This is the middle section of a small servo's three-part housing, needed 500,000 times a year. x and y run from its centre, z up from its upper seam, all in mm.
- Lower seam: z -20.2, 40.8×20, with tongues 0.45×0.5, 30.9 and 9.9 long. Upper cover: 1.1 skirt. Four 1.7 screws at ±18.2, ±7.8.
- x -9.85: motor 17 across, face -2.7, nose 4.5×1.2, pinion up to 1.3; 1.5 pin from 2.1; cluster turning on 4.3, bore 8.
- x -0.7: bush 3.5, -1.9 to -0.1; wheel 15.66, 0 to 1, fitted from above.
- x 10.3: bearing bore 6 from 2.0, 200 N; gear collar 11; stop pin 1.5 at radius 6.5, ±95°, from 0.7, 87 N; potentiometer 13×5, face -1.2, shaft 3, 4 wide key towards -x to radius 7.8, screw 1.7 at radius 8.4, 140°.
- Board 18.8×17.2×1 at x 9.5, underside -17. Cable neck 5.3×2.95, squeezed to 2.8, +x end, at -21.2.

One deck, 1.2 mm thick, carries the motor, the sensor and the lower seats of the gear train, so that a single piece lines them up. It is moulded in ABS, which shrinks evenly enough for the seats to be tuned in the steel. Walls are 1.2 mm with half a degree of draft.

Motor and end pin share an axis, so a hollow post, 7.4 mm across, covers the pinion and carries both the pin and the cluster. It passes inside the cluster's 8 mm bore. The post is cut away on one side over its whole height: the wheel can drop in from above and reach the pinion.

At the output, a 5.99 mm spigot takes the bearing by hand, up to a shoulder. Its root sees 200 N on a 1.25 mm lever, about 13 MPa. Beside it, two stops are hollowed to the stop pin's radius, which spreads the 87 N.

The long screw holes are cored from both ends and are narrowest, 1.9 mm, in the middle. Ribs stiffen the motor's seat and stop the board's edges from above.

The model, in build123d:

```python
"""Middle case. z runs up from the lower seam, so the brief's upper seam is at 20.2.

SEAM_Z, DECK_Z, BOARD_Z and GROMMET_Z count from 6.2 below the lower seam.
"""

import math
from build123d import *

CASE_L, CASE_W, CORNER_R = 40.8, 20.0, 1.3  # at the lower seam; tilted, cable end first, it enters a panel opening of 41.5 x 20.5
SEAM_Z, DECK_Z, SEAM_EDGE = 6.2, 26.4, 0.15
DRAFT = 0.5
WALL, RIB_T, PARTITION_T = 1.2, 1.1, 1.4
FIT, LEAD_IN, END_PLAY = 0.05, 0.3, 0.2
SCREW_X = 18.2
SCREW_Y = 7.8
SCREW_CLEAR = 1.9
SCREW_PILOT = 1.3
POST_R = 2.1
OUTPUT_X, LAST_CENTRES, CENTRES = 10.3, 11.0, 9.15
CENTRE_X = OUTPUT_X - LAST_CENTRES
END_X = CENTRE_X - CENTRES  # the end pin, and the motor under it
TRAVEL = 90
PIN_D, PIN_TOP = 1.5, 10.1  # above the deck
END_PIN_L = 8
PIN_BORE = 1.52
BUSH_D, BUSH_L, BUSH_GRIP, BUSH_PROUD, BUSH_BOSS_D = 3.5, 1.8, 0.05, 0.1, 5.7  # at each end of the centre pin, which bears 180 N at stall
GEAR_PLAY = 0.15  # along each axis
TONGUE_T, TONGUE_H, TONGUE_LONG, TONGUE_SHORT = 0.5, 0.6, 31.0, 10.0
MIDDLE_H = DECK_Z - SEAM_Z
LIP_T, LIP_H, LIP_GAP = 1.1, 1.0, 7.0
PARTITION_FOOT, POCKET_H = 3.3, 3.5
LEDGE_XS, LEDGE_Y = (0.5, OUTPUT_X), 7.4
END_POST_D, END_POST_H, CHAMBER_H = 7.4, 4.3, 1.6
SPIGOT_H, PEDESTAL_D, WING_H, WING_W = 4.3, 7.0, 1.5, 13.0
DECK_STOP_H, DECK_STOP_L = 2.5, 4.0
WHEEL_ROOM_R = 7.95
WHEEL_SINK = 0.2
SKIRT_T = 1.1
STOP_ANGLE = TRAVEL + 5
STOP_Y = 5.15
BREAK = 0.15
FIRST_FOOT = BUSH_PROUD - WHEEL_SINK  # the first pinion stands on the lower bush
DISH_Z = 6.6
DISH_T = 1.9
DISH_DEPTH = 0.9
STUB_H = 0.25  # the last pinion's hub, above the dish's floor
THIRD_TOP = DISH_Z + DISH_T - DISH_DEPTH + STUB_H
BUSH_ZS = (FIRST_FOOT - BUSH_L, THIRD_TOP + GEAR_PLAY)
BEARING_BORE = 6.0
JOURNAL_D = BEARING_BORE - 0.01
OUTPUT_Z = 2.0  # above the deck
COLLAR_D = 11.0
STOP_PIN_D = PIN_D
STOP_PIN_R = 6.5
MOTOR_D = 17.0
MOTOR_BOSS_D = 4.5
MOTOR_NOSE = 1.2
MOTOR_Z = -2.7
MOTOR_SEAT_D = 7.4
MOTOR_BORE = MOTOR_BOSS_D + 0.02
POT_D, POT_H, POT_SHAFT_D, POT_KEY_W, POT_KEY_R = 13.0, 5.0, 3.0, 4.0, 7.8
POT_GUIDE_D = POT_SHAFT_D + 0.15  # at its mouth; it narrows upward and centres the shaft in the spigot
POT_SCREW_R = 8.4
POT_SCREW_ANGLE = 140
POT_NIP = 0.2  # the body stands proud of the screw's boss, so that the head clamps it first
POT_SCREW_AT = (OUTPUT_X + POT_SCREW_R * math.cos(math.radians(POT_SCREW_ANGLE)), POT_SCREW_R * math.sin(math.radians(POT_SCREW_ANGLE)))
BOARD_Z = 9.4
BOARD_T = 1.0
GROMMET_Z = 5.2
NECK_W = 5.3
NECK_H = 2.8
UP = (Align.CENTER, Align.CENTER, Align.MIN)
DOWN = (Align.CENTER, Align.CENTER, Align.MAX)
CORNERS = [(sx * SCREW_X, sy * SCREW_Y) for sx in (-1, 1) for sy in (-1, 1)]


def lean(height):
    return height * math.tan(math.radians(DRAFT))


def polar(radius, angle):
    return radius * math.cos(angle), radius * math.sin(angle)


def at_height(edges, z):
    return [e for e in edges if abs(e.bounding_box().min.Z - z) < 1e-3 and abs(e.bounding_box().max.Z - z) < 1e-3]


def drafted(sketch, root, tip, edge=0, widen=False):
    """The sketch at height root, extruded up or down to height tip, narrowing or widening by the mould's draft; edge rounds its end."""
    way = 1 if tip > root else -1
    with BuildPart() as prism:
        for face in sketch.faces():
            with BuildPart():
                extrude(Pos(0, 0, root) * face, abs(tip - root), dir=(0, 0, way))
                draft(faces().filter_by(Axis.Z, reverse=True), Plane((0, 0, root), z_dir=(0, 0, way)), -DRAFT if widen else DRAFT)
                if edge:
                    fillet(at_height(edges(), tip), edge)
    return prism.part


def outline(inset):
    """The case's outline at the lower seam, moved in by inset."""
    with BuildSketch() as plan:
        RectangleRounded(CASE_L - 2 * inset, CASE_W - 2 * inset, max(CORNER_R - inset, 0.4))
    return plan.sketch


def disc(x, diameter):
    with BuildSketch() as plan:
        with Locations((x, 0)):
            Circle(diameter / 2)
    return plan.sketch


def corner_posts(inset):
    """Fills the four corners round the screws, out to inset from the outline."""
    with BuildSketch() as posts:
        with GridLocations(2 * (SCREW_X + POST_R), 2 * (SCREW_Y + POST_R), 2, 2):
            RectangleRounded(4 * POST_R, 4 * POST_R, POST_R)
        add(outline(inset), mode=Mode.INTERSECT)
    return posts.sketch


def ledges(thickness, reach):
    """Four ribs along the side walls that stop the board's edges from above, out to y = reach."""
    with BuildSketch() as ribs:
        with Locations(*[(x, side * (LEDGE_Y + reach) / 2) for x in LEDGE_XS for side in (-1, 1)]):
            Rectangle(thickness, reach - LEDGE_Y)
    return ribs.sketch


def grommet_notch(z):
    with BuildSketch(Plane.YZ.offset(CASE_L / 2 - 1.5 * WALL)) as notch:
        with Locations((0, z)):
            Rectangle(NECK_W, NECK_H)
    return notch.sketch


def wheel_room():
    """What the first wheel needs above the middle case's deck."""
    return drafted(disc(CENTRE_X, 2 * (WHEEL_ROOM_R + lean(END_POST_H))), MIDDLE_H + END_POST_H, MIDDLE_H - WHEEL_SINK)


def stop_face():
    """The x of the stops' faces, just behind the stop pin's centre at the end of its way."""
    return OUTPUT_X + STOP_PIN_R * math.cos(math.radians(STOP_ANGLE)) - LEAD_IN


def cradles():
    """The stop pin at both ends of its way."""
    with BuildSketch() as pins:
        with Locations((OUTPUT_X, 0)), Locations(*[polar(STOP_PIN_R, math.radians(side * STOP_ANGLE)) for side in (-1, 1)]):
            Circle(STOP_PIN_D / 2)
    return pins.sketch


deck, ceiling = MIDDLE_H, MIDDLE_H - WALL
lip = lean(MIDDLE_H) + SKIRT_T + FIT
with BuildPart() as case:
    add(drafted(outline(0), 0, deck))
    chamfer(at_height(case.edges(), 0) + at_height(case.edges(), deck), SEAM_EDGE)  # both seams show as fine grooves
    add(drafted(outline(WALL), 0, ceiling), mode=Mode.SUBTRACT)
    add(drafted(corner_posts(WALL / 2), ceiling, 0))
    # rebates for the bottom cover's tongues
    with BuildSketch():
        Rectangle(TONGUE_LONG, CASE_W - 2 * (WALL - TONGUE_T))
        Rectangle(CASE_L - 2 * (WALL - TONGUE_T), TONGUE_SHORT)
    extrude(amount=TONGUE_H, mode=Mode.SUBTRACT)
    extrude(grommet_notch(GROMMET_Z - SEAM_Z), 2 * WALL, mode=Mode.SUBTRACT)
    # partition beside the motor, and the board's ledges
    with BuildSketch(mode=Mode.PRIVATE) as partition:
        with Locations((END_X + MOTOR_D / 2 + 2 * FIT + PARTITION_T / 2, 0)):
            Rectangle(PARTITION_T, CASE_W - WALL)
    add(drafted(partition.sketch, ceiling, PARTITION_FOOT))
    add(drafted(ledges(PARTITION_T, CASE_W / 2 - WALL / 2), ceiling, BOARD_Z + BOARD_T - SEAM_Z))
    # motor seat, and the boss under the centre pin
    with BuildSketch(mode=Mode.PRIVATE) as seat:
        with Locations((END_X, 0)):
            Circle(MOTOR_SEAT_D / 2)
            Rectangle(RIB_T, CASE_W - WALL)
            Rectangle(2 * CENTRES + WALL, RIB_T)
        add(disc(CENTRE_X, BUSH_BOSS_D))
    add(drafted(seat.sketch, ceiling, deck + MOTOR_Z))
    # keyed pocket for the potentiometer, and the boss for its screw
    add(drafted(disc(OUTPUT_X, POT_D + 2 * WALL), ceiling, ceiling - POCKET_H))
    add(drafted(Pos(*POT_SCREW_AT) * disc(0, 2 * POST_R), ceiling, ceiling - POT_H + POT_NIP))
    with BuildSketch(mode=Mode.PRIVATE) as pocket:
        with Locations((OUTPUT_X, 0)):
            Circle(POT_D / 2 + 0.1)
            Rectangle(POT_KEY_R + 0.2, POT_KEY_W + 0.15, align=(Align.MAX, Align.CENTER))
    add(drafted(pocket.sketch, ceiling - POT_H, ceiling), mode=Mode.SUBTRACT)
    add(drafted(Pos(*POT_SCREW_AT) * disc(0, SCREW_PILOT + 0.05), ceiling - POT_H, ceiling + 0.5), mode=Mode.SUBTRACT)
    # lip for the top cover, open at the screws and beside the first wheel
    with BuildSketch(mode=Mode.PRIVATE) as lips:
        Rectangle(2 * (SCREW_X - POST_R - 0.1), CASE_W - 2 * lip)
        Rectangle(CASE_L - 2 * lip, 2 * (SCREW_Y - POST_R - 0.1))
        Rectangle(CASE_L - 2 * (lip + LIP_T), CASE_W - 2 * (lip + LIP_T), mode=Mode.SUBTRACT)
        with Locations((CENTRE_X, 0)):
            Rectangle(LIP_GAP, CASE_W, mode=Mode.SUBTRACT)
    add(drafted(lips.sketch, deck, deck + LIP_H, edge=LEAD_IN))
    # spigot for the lower bearing, with its shoulder and wings
    with BuildSketch(mode=Mode.PRIVATE) as wings:
        add(disc(CENTRE_X, 2 * (WHEEL_ROOM_R + WALL)))
        with Locations((OUTPUT_X, 0)):
            Rectangle(LAST_CENTRES, WING_W, mode=Mode.INTERSECT)
    add(drafted(wings.sketch, deck, deck + WING_H))
    add(drafted(disc(OUTPUT_X, PEDESTAL_D), deck, deck + OUTPUT_Z))
    with Locations((OUTPUT_X, 0, deck)):
        Cylinder(JOURNAL_D / 2, SPIGOT_H, align=UP)
    chamfer(at_height(case.edges(), deck + SPIGOT_H), LEAD_IN)
    # two stops for the stop pin's lower end
    with BuildSketch(mode=Mode.PRIVATE) as stops:
        with Locations((stop_face(), 0)):
            Rectangle(DECK_STOP_L, CASE_W - 2 * (lip + LIP_T / 2), align=(Align.MAX, Align.CENTER))
            Rectangle(2 * DECK_STOP_L, 2 * STOP_Y, mode=Mode.SUBTRACT)
        add(disc(OUTPUT_X, COLLAR_D + 2 * END_PLAY), mode=Mode.SUBTRACT)
        add(cradles(), mode=Mode.SUBTRACT)
    add(drafted(stops.sketch, deck, deck + DECK_STOP_H))
    # post for the end pin, over the motor's pinion
    add(drafted(disc(END_X, END_POST_D), deck, deck + END_POST_H, edge=LEAD_IN))
    add(wheel_room(), mode=Mode.SUBTRACT)
    # seat for the motor's nose, and the chamber for its pinion
    with Locations((END_X, 0, deck + MOTOR_Z)):
        Cylinder(MOTOR_BORE / 2, MOTOR_NOSE, align=UP, mode=Mode.SUBTRACT)
        Cone(MOTOR_BORE / 2 + LEAD_IN, MOTOR_BORE / 2, LEAD_IN, align=UP, mode=Mode.SUBTRACT)
    add(drafted(disc(END_X, MOTOR_BORE), deck + MOTOR_Z + MOTOR_NOSE, deck + CHAMBER_H), mode=Mode.SUBTRACT)
    # guide for the potentiometer's shaft
    add(drafted(disc(OUTPUT_X, POT_GUIDE_D), ceiling, deck + SPIGOT_H), mode=Mode.SUBTRACT)
    with Locations((OUTPUT_X, 0, ceiling)):
        Cone(POT_GUIDE_D / 2 + LEAD_IN, POT_SHAFT_D / 2, LEAD_IN, align=UP, mode=Mode.SUBTRACT)
    # seats for the centre pin's bush and for the end pin
    for x, diameter, foot, mouth in ((CENTRE_X, BUSH_D - BUSH_GRIP, BUSH_ZS[0], -WHEEL_SINK), (END_X, PIN_BORE, PIN_TOP - END_PIN_L, END_POST_H)):
        with Locations((x, 0, deck + mouth)):
            Cylinder(diameter / 2, mouth - foot, align=DOWN, mode=Mode.SUBTRACT)
            Cone(diameter / 2, diameter / 2 + 0.1, BREAK, align=DOWN, mode=Mode.SUBTRACT)
    # screw holes, cored from both ends
    with Locations(*[(x, y, deck / 2) for x, y in CORNERS]):
        Cone(SCREW_CLEAR / 2, SCREW_CLEAR / 2 + lean(deck / 2), deck / 2, align=UP, mode=Mode.SUBTRACT)
        Cone(SCREW_CLEAR / 2 + lean(deck / 2), SCREW_CLEAR / 2, deck / 2, align=DOWN, mode=Mode.SUBTRACT)

result = case.part
```
